Across a low vehicle's frame, between drive bay and batteries, stands a bulkhead that also carries deck and hood; x runs from its drive-bay face toward the batteries, y from the centre line to the right as one faces the batteries, z from the floor. It meets the base at z = 48 (40 mm slots at y = ±120, 9 mm wide, from x = 0 to 9) and side walls at y = ±251 (30 mm slots at z = 255), and holds up two deck posts at x = 47.5, y = ±210, z = 322, each pressing with up to 1,610 N, with M5 hood screws beside them at y = ±232. Cables cross in 40 mm grommets at (y, z) = (215, 270), (215, 222) and (0, 240), a 24 x 4 mm tongue of a cable duct enters at z = 210, a motor driver hangs on M4 screws at y = 45 and 155, z = 130, and on one side a data link fills z = 114 to 192 from the wall in to y = 216; 120 a year.

The post loads settle the material. I bend an ear from the top edge on each side, 62 mm wide and 6 mm thick, with its top at z = 322. A post 44.5 mm from the sheet's middle gives 1,610 N × 44.5 mm = 71.6 N·m. Over 372 mm³ that is 193 MPa, fair for S355 but close for S235. Bending the ears from the sheet saves two brackets and their welds.

Tabs at foot and sides fit the neighbours' slots and set the piece up for welding. The base's slots are 3 mm wider than the sheet, so the foot tabs are pushed to the edge at x = 0 before they are welded. The lower corners are cut off 10 mm so that they clear the wall's weld. A notch 46 mm deep, from z = 110 to 196, lets the data link pass.

Two windows take out weight where little load runs. Driver screws get tapped holes. The ears' M6 and M5 threads are made after welding, since the heat would move them.

The part in CadQuery (millimetres):

```python
"""Inner bulkhead."""

import cadquery as cq

BASE_TOP = 48
WALL_T = 4
WALL_Y = 255
INSIDE_Y = WALL_Y - WALL_T
WINDOW_AT = (201, 153)
TAB, TAB_PLAY, TAB_Y, WALL_TAB, WALL_TAB_Z = (40, 10), 0.2, 120, 30, 255  # tabs set the frame up for welding: length and depth in the base, length in the walls
BULKHEAD_T, BULKHEAD_TOP = 6, 300
INNER_X = 160
EAR_TOP, EAR_L, EAR_W, EAR_Y, EAR_R = 322, 64, 62, 213, 14
LANE_Y, SIGNAL_Z, POWER_Z, SERIES_Z, GROMMET_HOLE = 215, 270, 222, 240, 40
LANES = ((LANE_Y, SIGNAL_Z), (LANE_Y, POWER_Z), (0, SERIES_Z))
DUCT_Z = 208
DUCT_TAB = 24
HOOD_SCREW_Y = 232
RAIL_Y = 210
RAIL_PITCH = 207.5
DRIVER_Y = 100
DRIVER_Z = 130
DRIVER_PITCH = 110
INNER_TAPS = {4: [(DRIVER_Y + s * DRIVER_PITCH / 2, DRIVER_Z) for s in (-1, 1)]}


def ear_taps(x, sides):
    """Tapped holes in the ears of the bulkhead at x: deck screws and hood screws."""
    at = x - RAIL_PITCH
    return {6: [(at, s * RAIL_Y) for s in sides], 5: [(at, s * HOOD_SCREW_Y) for s in sides]}


def ear(y):
    """A bent ear, centred at y."""
    outer = EAR_R + BULKHEAD_T
    return (
        cq.Workplane("XZ", origin=(0, y, 0))
        .moveTo(0, BULKHEAD_TOP)
        .lineTo(0, EAR_TOP - outer)
        .tangentArcPoint((-outer, EAR_TOP), relative=False)
        .lineTo(-EAR_L, EAR_TOP)
        .lineTo(-EAR_L, EAR_TOP - BULKHEAD_T)
        .lineTo(-outer, EAR_TOP - BULKHEAD_T)
        .tangentArcPoint((-BULKHEAD_T, EAR_TOP - outer), relative=False)
        .lineTo(-BULKHEAD_T, BULKHEAD_TOP)
        .close()
        .extrude(EAR_W / 2, both=True)
    )


def bulkhead(x, edge, windows, holes, sides, slot):
    """Stands on the base with its drive-bay face at x = 0. Here x runs against the brief's, y and z as there: the batteries lie toward -x, and the ears are bent that way and carry hood and deck."""
    piece = (
        cq.Workplane("YZ")
        .polyline(edge)
        .close()
        .extrude(-BULKHEAD_T)
        .pushPoints([(TAB_Y, BASE_TOP), (-TAB_Y, BASE_TOP)])
        .rect(TAB[0], 2 * TAB[1])
        .extrude(-BULKHEAD_T)
        .pushPoints([(0, WALL_TAB_Z)])
        .rect(2 * WALL_Y, WALL_TAB)
        .extrude(-BULKHEAD_T)
    )
    piece = piece.cut(cq.Workplane("YZ").center(*slot[0]).rect(*slot[1]).extrude(-BULKHEAD_T))
    for at, size in windows:
        piece = piece.cut(cq.Workplane("YZ").center(*at).rect(*size).extrude(-BULKHEAD_T).edges("|X").fillet(15))
    for d, places in holes.items():
        piece = piece.cut(cq.Workplane("YZ").pushPoints(places).circle(d / 2).extrude(-BULKHEAD_T))
    for s in sides:
        piece = piece.union(ear(s * EAR_Y))
    for d, places in ear_taps(x, sides).items():
        piece = piece.cut(cq.Workplane("XY", origin=(0, 0, EAR_TOP)).pushPoints(places).circle(d / 2).extrude(-BULKHEAD_T))
    return piece


BULKHEAD_FOOT = [(INSIDE_Y - 10, BASE_TOP), (INSIDE_Y, BASE_TOP + 10)]  # clears the wall's weld
BULKHEAD_CORNER = [(INSIDE_Y, BULKHEAD_TOP)]


def flipped(points):
    return [(-y, z) for y, z in points[::-1]]


low, high = WINDOW_AT[1] - 43, WINDOW_AT[1] + 43
notch = [(INSIDE_Y, low), (INSIDE_Y - 46, low), (INSIDE_Y - 46, high), (INSIDE_Y, high)]  # for the side data link
windows = [((-110, 130), (220, 110)), ((DRIVER_Y, DRIVER_Z), (70, 110))]
slot = ((0, DUCT_Z + WALL_T / 2), (DUCT_TAB + 2 * TAB_PLAY, WALL_T + 2 * TAB_PLAY))

result = bulkhead(
    INNER_X,
    BULKHEAD_FOOT + notch + BULKHEAD_CORNER + flipped(BULKHEAD_FOOT + BULKHEAD_CORNER),
    windows,
    {**INNER_TAPS, GROMMET_HOLE: LANES},
    (-1, 1),
    slot,
)
```
